We need 80,000 free-running wheels a year, four for each pool cleaner. Put z = 0 at the tyre's inner edge and measure outward along the axle.

The tyre is soft TPE, 95 mm outside and 36 wide. Its bore is moulded at 83.8 mm at z = 7, narrowing to 83.2 at z = 33. Beyond that a 3 mm lip closes in to 80 mm and carries three keys, each narrowing from 17.8 mm wide at radius 42 to 7.8 mm at radius 32.1.

The axle is an 8 mm steel pin, knurled from z = 12.8 to its end at z = 30.8. It must turn with the wheel. The tray's bearing boss, 14 mm across, ends at z = 10 and must not rub.

Worst load is 70 N, when the machine is set down full of water on two wheels. Expect chlorine, grit and sun.

Sun and chlorinated water point to ASA, and 80,000 a year to a mould. I mould the wheel straight onto the axle's knurl, which saves a pressing step and locks the two together.

The rim tapers with the bore, from 86 to 85.4 mm, so the tyre stretches by 2.6 % and grips. Three notches in the disc, 3 mm deep, take the tyre's keys and stop it creeping round.

The hub is 13.5 mm across at its end, which leaves 2.75 mm of plastic round the axle. It ends at z = 10.6, 0.6 mm clear of the boss. Six ribs, 2.2 mm thick at the root, carry the load from rim to hub, so the face can stay at 3.5 mm, or 2.3 where it is dished, and the rim at about 2.2 to 2.5 mm. All of them open to the inner side, so the wheel draws without slides. A 2.5 mm vent goes through the face.

The part in FreeCAD (millimetres):

```python
"""Wheel."""

import math
import FreeCAD as App
import Part
from FreeCAD import Vector

WIDTH = 300
TYRE_W = 36
WHEEL_X = WIDTH / 2 - TYRE_W  # inner face of a wheel
RIM_D, DISC_D, TYRE_LIP = 86, 80, 3
LUGS = 3
WHEEL_RIBS = 6
AXLE_D = 8
AXLE_X = 92.8
AXLE_LENGTH = 52
CLIP_D = 7
CLIP_T = 0.9
CLIP_AT = 3
BOSS_END = 124
SIDES = (-1, 1)
ORIGIN, Z = Vector(0, 0, 0), Vector(0, 0, 1)


def tan(degrees):
    return math.tan(math.radians(degrees))


def outline(points, z=0, inset=0):
    """A closed polygon at height z; a third number rounds that corner. An inset needs counterclockwise points."""
    places = [Vector(p[0], p[1], z) for p in points]
    count = len(points)
    corners = []
    for i, p in enumerate(points):
        u = (places[i] - places[i - 1]).normalize()
        v = (places[(i + 1) % count] - places[i]).normalize()
        at = places[i] + Vector(-u.y - v.y, u.x + v.x, 0) * (inset / (1 + u.dot(v)))
        if len(p) > 2:
            r, half = p[2] - inset, u.getAngle(v) / 2
            reach = r * math.tan(half)
            middle = at + (v - u).normalize() * (r / math.cos(half) - r)
            corners.append((at - u * reach, middle, at + v * reach))
        else:
            corners.append((at,))
    edges = []
    for i, corner in enumerate(corners):
        if len(corner) == 3:
            edges.append(Part.Arc(*corner).toShape())
        edges.append(Part.LineSegment(corner[-1], corners[(i + 1) % count][0]).toShape())
    return Part.Wire(edges)


def slab(points, root, tip, draft=0, angle=0):
    """An outline drawn out along z from root to tip, narrowing by its draft, then turned about z."""
    start = outline(points, root)
    if draft:
        end = outline(points, tip, abs(tip - root) * tan(draft))
        solid = Part.makeLoft([start, end], True, True)
    else:
        solid = Part.Face(start).extrude(Vector(0, 0, tip - root))
    return solid.rotated(ORIGIN, Z, angle)


def turned(points):
    """A profile of (radius, height) revolved about z."""
    profile = Part.Face(outline(points)).rotated(ORIGIN, Vector(1, 0, 0), 90)
    return profile.revolve(ORIGIN, Z, 360)


def lug(grow):
    """One of the tyre's three keys, and its notch in the disc."""
    return [(DISC_D / 2 + 2, -9 - grow), (DISC_D / 2 + 2, 9 + grow), (32 - grow, 4 + grow, 3), (32 - grow, -4 - grow, 3)]


AXLE_IN_WHEEL, HUB_Z = Vector(0, 0, AXLE_X - WHEEL_X), BOSS_END + 0.6 - WHEEL_X
AXLE_PROFILE = [(0, 0), (AXLE_D / 2 - 0.5, 0), (AXLE_D / 2, 0.5), (AXLE_D / 2, AXLE_LENGTH - 1), (AXLE_D / 2 - 0.5, AXLE_LENGTH),
                (0, AXLE_LENGTH)]
CLIP_GROOVE = (CLIP_AT - CLIP_T - 0.05, CLIP_AT)


def make_stub_axle():
    start, end = CLIP_GROOVE
    groove = turned([(CLIP_D / 2, start), (AXLE_D, start), (AXLE_D, end), (CLIP_D / 2, end)])
    return turned(AXLE_PROFILE).cut(groove)


face = TYRE_W - TYRE_LIP
wheel = turned([(0, TYRE_W), (DISC_D / 2 - 0.1, TYRE_W, 0.8), (DISC_D / 2, face), (RIM_D / 2 - 0.3, face), (RIM_D / 2, 7),
                (RIM_D / 2 - 2.2, 7),
                (RIM_D / 2 - 2.8, face - 2.5), (DISC_D / 2 - 2.5, face - 2.5), (DISC_D / 2 - 2.6, TYRE_W - 3.5), (0, TYRE_W - 3.5)])
for k in range(LUGS):
    angle = 360 / LUGS * k
    pad = slab([(DISC_D / 2 + 1, -10), (DISC_D / 2 + 1, 10), (29.5, 6, 3), (29.5, -6, 3)], face, face - 2.4, 1, angle)
    wheel = wheel.fuse(pad).removeSplitter()
    wheel = wheel.cut(slab(lug(0), TYRE_W, face, 1, angle)).removeSplitter()

# dished middle and the raised wedge with its vent
dish = Part.makeCylinder(19, 1.2, Vector(0, 0, TYRE_W - 1.2))
dish = dish.cut(slab([(1, -7), (1, 7), (30, 22), (30, -22)], TYRE_W, TYRE_W - 1.2))
dish = dish.cut(slab([(-12, -1), (-12, 1), (2, 1), (2, -1)], TYRE_W, TYRE_W - 1.2))
wheel = wheel.cut(dish)
for s in SIDES:
    wheel = wheel.cut(slab([(17, s * 15.3), (28, s * 21), (28, s * 22.4), (15, s * 15.7)], TYRE_W, TYRE_W - 0.8))

base = Vector(0, 0, TYRE_W - 0.5)
ring = Part.makeCylinder(DISC_D / 2 - 2.5, 0.5, base).cut(Part.makeCylinder(DISC_D / 2 - 3.7, 0.5, base))
for k in range(LUGS):
    gap = Part.makeBox(20, 24, 0.5, Vector(DISC_D / 2 - 10, -12, TYRE_W - 0.5))
    ring = ring.cut(gap.rotated(ORIGIN, Z, 360 / LUGS * k))
wheel = wheel.cut(ring)
wheel = wheel.cut(Part.makeCylinder(2.5 / 2, 4, Vector(12, 0, TYRE_W - 4)))

# hub and ribs
hub_length = TYRE_W - 3 - HUB_Z
hub = Part.makeCone(13.5 / 2, 13.5 / 2 + hub_length * tan(0.75), hub_length, Vector(0, 0, HUB_Z))
wheel = wheel.fuse(hub).removeSplitter()
for k in range(WHEEL_RIBS):
    rib = slab([(6, -1.1), (RIM_D / 2 - 1.5, -1.1), (RIM_D / 2 - 1.5, 1.1), (6, 1.1)],
               face - 0.3, HUB_Z + 1.5, 0.6, 360 / WHEEL_RIBS * (k + 0.5))
    wheel = wheel.fuse(rib)
wheel = wheel.removeSplitter()
wheel = wheel.cut(make_stub_axle().translated(AXLE_IN_WHEEL))

result = wheel.removeSplitter()
Part.show(result)
```
